Inside a hand-brake housing, a cam lever pulls the brake wire by way of a small cross axle. Design that axle; its middle is the datum.

- The wire, 1.5 mm thick, crosses the axle at its middle. Its cast nipple, 3.2 mm across, bears on the axle from behind.
- Wire pull: 250 N.
- Four bronze rollers turn on it, two a side, each 6 mm outside, 3 mm bore and 4 mm long.
- The lever's two cheeks push the inner rollers, between 2.2 and 6.2 mm from the middle. At full pull the cheeks' faces stand 27° from square to the wire, so they push the rollers sideways too. The outer rollers run on ribs in the housing, which take that push.
- The housing's side walls are 21 mm apart and keep the rollers on.
- Rain gets in, and nobody will oil it.
- Quantity: 4,000 a year.

The axle has a thick middle for the wire and a journal at each end for two rollers. The middle is 5 mm across and 4.2 mm long, with a 1.8 mm cross hole that passes the 1.5 mm wire but stops the 3.2 mm nipple. Its shoulders hold the inner rollers 2.1 mm from the middle.

Each journal is 8.2 mm long, so two 4 mm rollers have 0.2 mm of play. It is 2.98 mm across, a running fit in the bronze. Each side carries 125 N along the wire at 4.2 mm from the middle. At the shoulder that bends the journal with 125 × 2.1 = 263 N mm. The slant of the cheeks adds 125 × tan 27° = 64 N across the wire, which the outer roller hands to its rib 4.1 mm further out: 64 × 4.1 = 262 N mm. The two are square to each other and make 371 N mm, about 143 MPa, which 303 stainless bears, as it yields at 190 MPa or more.

Stainless steel needs no coating that the rollers could wear off. The part is round, so it is turned from bar in two chuckings, and the hole is drilled in a jig. At 20.6 mm long it has 0.2 mm to each housing wall, and so the rollers can't come off.

CAD program (CadQuery, mm):

```python
"""Cable slider. The axle of four rollers; the wire passes through it, and its nipple lies behind"""

import cadquery as cq

ROLLER_BORE = 3
SLIDER_D, SLIDER_BARREL, SLIDER_W = 5, 4.2, 20.6

SLIDER_HOLE = 1.8
SLIDER_JOURNAL = [
    (ROLLER_BORE / 2 - 0.3, SLIDER_W / 2),
    (ROLLER_BORE / 2 - 0.01, SLIDER_W / 2 - 0.3),
    (ROLLER_BORE / 2 - 0.01, SLIDER_BARREL / 2),
    (SLIDER_D / 2, SLIDER_BARREL / 2),
]

half = [(0, SLIDER_W / 2), *SLIDER_JOURNAL]
piece = (
    cq.Workplane("XZ")
    .polyline([(r, -z) for r, z in half] + half[::-1])
    .close()
    .revolve(360, (0, 0, 0), (0, 1, 0))
)

hole = cq.Workplane("YZ").circle(SLIDER_HOLE / 2).extrude(SLIDER_D, both=True)

result = piece.cut(hole)
```
